- Steadies the front of a cargo basket sideways. Other members carry its weight and its fore-and-aft loads, and they move slightly.
- It stands on a lamp bar of 1.5 mm S235 sheet, which lies on the frame's 3 mm front member. The bar's flat top reaches 29.5 mm in front of the datum and 21 mm behind.
- Datum: the lamp bar's top face, at its middle, in the plane where the basket's bracket touches the upright's rear face.
- Bracket: two M8 bolts at x ±34, 116.5 mm up.
- Lamp-bar bolt heads, 18 mm across, sit at x ±102.
- Load: 220 N sideways at the bracket, from the loaded basket on a 20° slope.
- Rain and vibration; 300 a year.

The upright should be stiff sideways and yield a little fore and aft, so that it doesn't fight the members that carry the basket. A flat plate set across the machine does that.

It is 3.04 mm S235, laser-cut, 100 mm wide and 134.5 mm high. Sideways, 220 N x 116.5 mm = 25.6 N m on 5,067 mm³ gives only 5 MPa at the base.

A foot is folded forward and welded to the lamp bar, and both are painted against rain. It spreads the load over 20 mm of the thin lamp bar, as the bend's outer radius takes up the other 6 mm, and at 100 mm width it stays clear of the bolt heads. The top corners have an 18 mm radius.

With the weld alone, the lamp bar is too weak beside the foot. The upright then tips about one edge of the foot, and the bolt on the other side holds it down across 43 mm of bare sheet. With that sheet held at both ends, the pull is 25.6 N m / 121.5 mm = 211 N, and 211 N x 21.5 mm = 4.5 N m on 19.4 mm³ gives 233 MPa. S235 yields at 235 MPa, so nothing is left for vibration. The foot therefore has two 9 mm holes at x ±35, 16 mm in front of the datum, for M8 x 16 flange bolts with a locking patch, through the lamp bar into weld nuts in the front member. Their 18 mm heads fit on the foot's 20 mm flat. The bolt on the lifting side then takes 25.6 N m / 85 mm = 301 N, and the bare sheet no longer carries the moment. The lamp bar's designer is asked for two 9 mm holes in line with the foot's, and the frame's designer for two M8 weld nuts below them, in 10.5 mm holes in the front member.

CAD program (build123d, mm):

```python
"""Upright. The brief's datum lies at x = 0, y = 51.04, z = 351.52; y runs rearward and z up."""

from build123d import *

THIN = 1.52
SHEET = 3.04
PLATE = 4.76
THICK = 6.35
BEND_R = {THIN: 1.6, SHEET: 3.2, PLATE: 5, THICK: 8}  # inside radius of an air bend
CLEAR = {3: 3.4, 4: 4.5, 5: 5.5, 6: 6.6, 8: 9, 10: 11, 12: 13}  # bolt holes
SIDES = (1, -1)  # left, right
RAIL_H = 60
RAIL_Z = 320
RAIL_TOP = RAIL_Z + RAIL_H / 2
NOSE_Y = 20
UPRIGHT_W, UPRIGHT_Y, UPRIGHT_TOP, UPRIGHT_R = 100, 48, 486, 18
UPRIGHT_BOLT_X = 34
UPRIGHT_BOLT_Z = 468
FOOT_BOLT_X, FOOT_BOLT_Y = 35, UPRIGHT_Y + SHEET - 16  # 16 in front of the datum
Z = Vector(0, 0, 1)


def beside(points, gap):
    """The line that runs gap to the left of the line through points."""
    line = [Vector(*p) for p in points]
    normals = [Z.cross(b - a).normalized() for a, b in zip(line, line[1:])]
    mitres = [normals[0], *((a + b) / (1 + a.dot(b)) for a, b in zip(normals, normals[1:])), normals[-1]]
    return [tuple(p + m * gap)[:2] for p, m in zip(line, mitres)]


def folded(points, t, r=None):
    """Section of folded sheet: it lies left of the line through points, with round bends."""
    far, r = beside(points, t), r or BEND_R[t]
    with BuildSketch() as section:
        Polygon(*points, *far[::-1], align=None)
        for a, b, c, d in zip(points, points[1:], points[2:], far[1:]):
            turns_left = (Vector(*b) - Vector(*a)).cross(Vector(*c) - Vector(*b)).Z > 0
            fillet(section.vertices().sort_by_distance((*b, 0))[0], r + t * turns_left)
            fillet(section.vertices().sort_by_distance((*d, 0))[0], r + t * (not turns_left))
    return section.sketch


def holes(plane, points, d, depth=1000):
    """Drills through both ways from a plane, in the part that is being built."""
    circles = [plane * Pos(*p) * Face(Wire.make_circle(d / 2)) for p in points]
    extrude(circles, amount=depth, both=True, mode=Mode.SUBTRACT)


foot = RAIL_TOP + THIN
with BuildPart() as upright:
    with BuildSketch(Plane.YZ):
        add(folded([(NOSE_Y + 5, foot), (UPRIGHT_Y + SHEET, foot), (UPRIGHT_Y + SHEET, UPRIGHT_TOP)], SHEET))
    extrude(amount=UPRIGHT_W / 2, both=True)
    fillet(upright.edges().filter_by(Axis.Y).group_by(Axis.Z)[-1], UPRIGHT_R)
    holes(Plane.XZ, [(s * UPRIGHT_BOLT_X, UPRIGHT_BOLT_Z) for s in SIDES], CLEAR[8])
    holes(Plane.XY, [(s * FOOT_BOLT_X, FOOT_BOLT_Y) for s in SIDES], CLEAR[8])  # for bolts into the front member

result = upright.part
```
